This block is the floor of a flat seawater membrane cell; we build 20 a year. Its top face holds a 149.4 x 49.4 x 1.5 mm electrode below a membrane. Three M5 studs on the electrode, at x = 0 and ±51, leave downward through 6 x 1.5 O-rings. The electrode gives off chlorine, and the gas must leave with the rinse water.

Measured from the middle of the top face, G1/8 fittings screw in from below at (107, ±26) for 5 mm water channels, and at (89, 13) and (-89, -13) for rinse. A 0.5 mm gasket on top has 3 mm slots to the rinse holes. Sixteen M6 clamp studs in 7.2 mm sleeves pass at x = ±27, ±81 and ±135 on y = ±54, and at (±135, ±18), pulling 20 kN together. Alignment pins with 4.03 x 12 mm ends are fixed at (±108, ±54).

Chlorinated salt water and live studs call for a plastic, and the gasket needs a flat, stiff face. I mill it from cast acrylic, which suits 20 a year. At 286 x 124 mm it leaves 4 mm outside the 8 mm stud holes. The 20 mm thickness resists bending and takes ports threaded 8 mm deep.

The electrode sits in a 150 x 50 pocket, 3 mm deep, so with the gasket's 0.5 mm there are 2 mm of water between it and the membrane. Gas collects at the top, under the membrane. The slots to the rinse holes are therefore only 0.5 mm deep, at the pocket's rim, and draw from where the gas is. The rinse bores are 2.5 mm, so that the water moves fast enough to take bubbles down with it.

O-ring seats 1.2 mm deep squeeze the 1.5 mm rings by a fifth. The pin holes are reamed to 4.00 for a 0.03 mm press.

CAD program (build123d, mm):

```python
"""Anode frame."""

import math
from build123d import *

UP = (Align.CENTER, Align.CENTER, Align.MIN)
DOWN = (Align.CENTER, Align.CENTER, Align.MAX)
SIDES = (-1, 1)
STUD_PITCH_X = 54
STUD_PITCH_Y = 36
STUDS = [((i - 2.5) * STUD_PITCH_X, (j - 1.5) * STUD_PITCH_Y) for j in range(4) for i in range(6) if i in (0, 5) or j in (0, 3)]
DOWEL_PRESS = 4
DOWELS = [(x * 2 * STUD_PITCH_X, y * 1.5 * STUD_PITCH_Y) for x in SIDES for y in SIDES]
FRAME_L, FRAME_W, FRAME_T = 286, 124, 20
ACTIVE_L, ACTIVE_W, ACTIVE_R = 150, 50, 3
POCKET_H = 3
TERMINALS = [(x, 0) for x in (-51, 0, 51)]
ORING_SEAT = (9.5, 1.2)
PORT_X, PORT_Y, PORT_D, CHANNEL_W = 107, 26, 5, 4  # manifolds
RINSE_X, RINSE_Y, RINSE_W, RINSE_BORE = 89, 13, 3, 2.5  # so narrow a bore carries bubbles down with the water
WEIR_H = 0.5  # the anode's pocket is drained at its roof, where the gas gathers
G18_D = 9.73
G18_DRILL = 8.8
PORT_TAP = 8
PORT_DRILL = 11
BOTTOM_PORTS = {"product": (PORT_X, -PORT_Y), "brine 3": (PORT_X, PORT_Y), "rinse in": (RINSE_X, RINSE_Y), "rinse out": (-RINSE_X, -RINSE_Y)}


def slot_start(x, y):
    """Where the slot to a port leaves the active area."""
    return math.copysign(ACTIVE_L / 2 - CHANNEL_W, x), max(min(y, ACTIVE_W / 2 - 8), 8 - ACTIVE_W / 2)


def channel(ports, width=CHANNEL_W, mouth=PORT_D, ledge=0):
    """The active area, with a slot to each of these ports."""
    with BuildSketch() as plan:
        RectangleRounded(ACTIVE_L - 2 * ledge, ACTIVE_W - 2 * ledge, ACTIVE_R)
        for port in ports:
            SlotCenterPoint((Vector(slot_start(*port)) + Vector(port)) / 2, port, width)
            if mouth:
                with Locations(port):
                    Circle(mouth / 2)
    return plan.sketch


def rinse_ports(ports):
    return [ports["rinse in"], ports["rinse out"]]


SLEEVE_HOLE, TERMINAL_HOLE = 8, 5.5
ports = BOTTOM_PORTS
dowel_hole = DOWEL_PRESS
slot_depth = WEIR_H

with BuildPart() as frame:
    with BuildSketch():
        RectangleRounded(FRAME_L, FRAME_W, 3)
        with Locations(*STUDS):
            Circle(SLEEVE_HOLE / 2, mode=Mode.SUBTRACT)
        with Locations(*DOWELS):
            Circle(dowel_hole / 2, mode=Mode.SUBTRACT)
        with Locations(*TERMINALS):
            Circle(TERMINAL_HOLE / 2, mode=Mode.SUBTRACT)
        for port in ports.values():
            with Locations(port):
                Circle((RINSE_BORE if port in rinse_ports(ports) else PORT_D) / 2, mode=Mode.SUBTRACT)
    extrude(amount=-FRAME_T)
    extrude(channel([]), amount=POCKET_H, dir=(0, 0, -1), mode=Mode.SUBTRACT)
    extrude(channel(rinse_ports(ports), RINSE_W, 0), amount=slot_depth, dir=(0, 0, -1), mode=Mode.SUBTRACT)
    with Locations(*[(x, y, -POCKET_H) for x, y in TERMINALS]):
        Cylinder(ORING_SEAT[0] / 2, ORING_SEAT[1], align=DOWN, mode=Mode.SUBTRACT)
    with Locations(*[(x, y, -FRAME_T) for x, y in ports.values()]):
        Cylinder(G18_D / 2, PORT_TAP, align=UP, mode=Mode.SUBTRACT)
        Cylinder(G18_DRILL / 2, PORT_DRILL, align=UP, mode=Mode.SUBTRACT)

result = frame.part
```
